The suction hose of a water pump screws onto this piece, which bolts to the casing's front. Zero is its seat on the casing; lengths run outward.
- Casing: three collars with M8 threads on a 94 mm circle, with 3 mm rubber between them squeezed to 2.5 mm. Bolt heads are 8 mm high.
- Just inside the casing hangs a 57 mm rubber flap, its face 3.25 mm behind zero, in a 60 mm opening. It must close on this piece with light pressure. The steel in it is 52 mm wide and must land.
- Hose nut: plastic, G2 to ISO 228, 29 mm long with 21 mm of thread. Its wings sweep 62.5 mm radius and start 12 mm from its inner end. Tightened, its outer end stands 9.5 mm beyond the port.
- A gasket, 56 mm outside and 48 mm in bore, seals on the port's end.
- 4 bar; 10 N m on the nut; outdoors. Yearly need 20,000.

One die casting in A380 does three jobs: flange, valve seat and threaded port. The seat, the faces and the thread are then turned about one axis.

The port ends at 33 mm. The nut's wings then start at 25.5 mm and pass 8.5 mm above the bolt heads, which end at 17. The thread is 20 mm long with a 3 mm relief for the tool. It is cut to 59.35 mm, 0.25 under nominal and within class B, so a cold plastic nut still runs freely.

The valve seat stands 3.5 mm into the casing and presses 0.25 mm into the flap. Its 49 mm bore is narrower than the flap's steel, and its land is 3 mm wide. The bore opens outward at 1 degree for the die's core and leaves about 3.2 mm of wall under the relief.

The web is 6 mm, rising to 9 mm at the bolts. At 4 bar, 1.1 kN pulls on the three of them.

The model, in CadQuery:

```python
"""Suction flange."""

from math import acos, cos, degrees, radians, sin
import cadquery as cq

G2_D = 59.6
G2_LEAD, G2_PLAY, RELIEF_W = 1.5, 0.25, 3  # the ports are cut under size, within class B, so that a cold plastic nut runs free
M8_CLEAR = 9
CORE_DRAFT = 3
PORT_PCD = 94
PORT_R = 41
EAR_R = 11
EAR_FILLET = 14
BOSS_D = 17
INLET_T, INLET_WEB, INLET_L, INLET_BORE, INLET_THREAD, PORT_NECK_D = 9, 6, 33, 49, 20, 56
FLAP_SEAT_D = 55
SEAT_RISE = 3.5


def polar(radius, angle):
    return radius * cos(radians(angle)), radius * sin(radians(angle))


PORT_HOLES = [polar(PORT_PCD / 2, a) for a in range(30, 360, 120)]


def port_flange():
    """The outline: a disc with three ears, blended by tangent arcs."""
    ear, blend = PORT_PCD / 2, PORT_R + EAR_FILLET  # distances of the arcs' centres from the axis
    reach = EAR_R + EAR_FILLET
    spread = degrees(acos((blend**2 + ear**2 - reach**2) / (2 * blend * ear)))

    def ear_end(a, side):
        (ex, ey), (bx, by) = polar(ear, a), polar(blend, a + side * spread)
        return ex + (bx - ex) * EAR_R / reach, ey + (by - ey) * EAR_R / reach

    shape = cq.Workplane("XY").moveTo(*polar(PORT_R, 30 - 120 + spread))
    for a in range(30, 360, 120):
        shape = (
            shape.threePointArc(polar(PORT_R, a - 60), polar(PORT_R, a - spread))
            .tangentArcPoint(ear_end(a, -1), relative=False)
            .threePointArc(polar(ear + EAR_R, a), ear_end(a, 1))
            .tangentArcPoint(polar(PORT_R, a + spread), relative=False)
        )
    return shape.close()


def port_end(end, length):
    """Corners of a G2 port, from its thread relief to its face."""
    neck, r, start = PORT_NECK_D / 2, (G2_D - G2_PLAY) / 2, end - length
    return [(neck, start - RELIEF_W), (neck, start), (r, start), (r, end - G2_LEAD), (r - G2_LEAD, end), (0, end)]


port = port_end(INLET_L, INLET_THREAD)
root = (G2_D / 2 + 0.9, INLET_WEB + 0.5)
profile = (
    cq.Sketch()
    .polygon([
        (0, INLET_WEB),
        (G2_D / 2 + 4, INLET_WEB),
        root,
        (G2_D / 2 + 0.8, port[0][1]),
        *port,
        (0, INLET_WEB),
    ])
    .vertices(cq.selectors.NearestToPointSelector((*root, 0)))
    .fillet(2)
    .reset()
)
spigot = cq.Workplane("XZ").placeSketch(profile).revolve(360, (0, 0, 0), (0, 1, 0))

bosses = (
    cq.Workplane("XY", origin=(0, 0, INLET_WEB))
    .pushPoints(PORT_HOLES)
    .circle((BOSS_D + 1.5) / 2)
    .extrude(INLET_T - INLET_WEB, taper=10)
)
seat = cq.Workplane("XY").circle(FLAP_SEAT_D / 2).extrude(-SEAT_RISE)  # the flap's seat
bore = (
    cq.Workplane("XY", origin=(0, 0, -SEAT_RISE))
    .circle(INLET_BORE / 2)
    .extrude(INLET_L + SEAT_RISE, taper=-1)
)
holes = cq.Workplane("XY").pushPoints(PORT_HOLES).circle(M8_CLEAR / 2).extrude(INLET_T)

flange = (
    port_flange()
    .extrude(INLET_WEB, taper=CORE_DRAFT)
    .faces(">Z")
    .edges()
    .fillet(1.2)
    .union(bosses)
    .union(spigot)
    .union(seat)
    .cut(bore)
    .cut(holes)
)

result = flange
```
